This is the right-hand pivot of a tilting box that carries up to 50 kg of work. The other pivot locates the box sideways; this one must let it float.

Distances run outward from the outer face of the box's lug:

- Lug: 10 mm thick, inward of that face, with a 24.4 mm hole. The joint is permanent.
- Stop arm: 15 mm thick, from 10 to 25 mm, with a 30.4 mm hole, also joined permanently.
- Bronze bush in the stand: bore 25.05 mm before its bearing cap is tightened, which closes it slightly, from 31 to 48 mm. The box may sit up to 2.5 mm further out than nominal.

Normal load is 0.4 kN across the pivot, turned by hand through 90°. If the box falls against its stop with 25 kg of work on it, the arm brings 780 N m and 8.2 kN; heavier work is loaded only after the tilt is set. Nothing may yield. Dusty workshop; 400 a year.

The fall decides the size. Between arm and lug the shaft carries 780 N m, and at 30 mm diameter that is 147 MPa of shear. S235 would yield at about 136 MPa. The 8.2 kN, 21 mm from the middle of the bush's 15 mm seat, add 65 MPa of bending, which makes 263 MPa in all, so I take S355.

The piece is turned from bar in three steps. A 24 mm spigot, 10 mm long, fills the lug's hole, and the 30 mm shoulder sits square on the lug's face for the weld. The 30 mm part runs out to 28.5 mm, through the stop arm. That leaves 2.5 mm to the bush, which is the float asked for.

The journal is 24.95 mm, giving 0.1 mm of play in the bush before the cap is tightened, and ends flush with it at 48 mm. Should the cap close the bore to 25 mm, 0.05 mm is left, and the journal still turns and slides. The 8.2 kN act about 10 mm outside the journal's root and bend it at 54 MPa. The journal is finished after welding, because the weld can pull it out of line.

CAD program (build123d, mm):

```python
"""Trunnion right."""

from build123d import *

SIDE_X = 154
SIDE_T = 15
SIDE_IN, SIDE_OUT = SIDE_X - SIDE_T / 2, SIDE_X + SIDE_T / 2
BUSH_FLANGE_T = 2
TRUNNION_D, JOURNAL_D, TRUNNION_SPIGOT, END_PLAY, FLOAT = 30, 24.95, 24, 0.1, 2.5
TRUNNION_SHOULDER = {"left": SIDE_IN - END_PLAY, "right": SIDE_IN - FLOAT}
TRUNNION_END = {"left": 196, "right": SIDE_OUT + BUSH_FLANGE_T}
SHEET = 1.5
BOX_X = 117
DECK_X = BOX_X - SHEET
DECK_T = 10


def outline(*corners, plane=Plane.XY):
    """A closed sketch. A third number at a corner is its chamfer or, if negative, its radius."""
    with BuildSketch(plane) as sketch:
        with BuildLine():
            Polyline(*[c[:2] for c in corners], close=True)
        make_face()
        for u, v, size in (c for c in corners if len(c) == 3):
            corner = sketch.vertices().sort_by_distance((u, v, 0))[0]
            chamfer(corner, size) if size > 0 else fillet(corner, -size)
    return sketch.sketch


def section(*corners):
    """The half section of a round piece, with corners as diameter and z."""
    return outline(*[(d / 2, *rest) for d, *rest in corners], plane=Plane.XZ)


def trunnion_section(side):
    """z = 0 is the face of the lug."""
    shoulder, end = TRUNNION_SHOULDER[side] - DECK_X, TRUNNION_END[side] - DECK_X
    return section((0, -DECK_T), (TRUNNION_SPIGOT, -DECK_T, 1), (TRUNNION_SPIGOT, 0), (TRUNNION_D, 0), (TRUNNION_D, shoulder, 0.3),
                   (JOURNAL_D, shoulder), (JOURNAL_D, end, 1), (0, end))


with BuildPart() as trunnion:
    revolve(trunnion_section("right"), Axis.Z)

result = trunnion.part
```
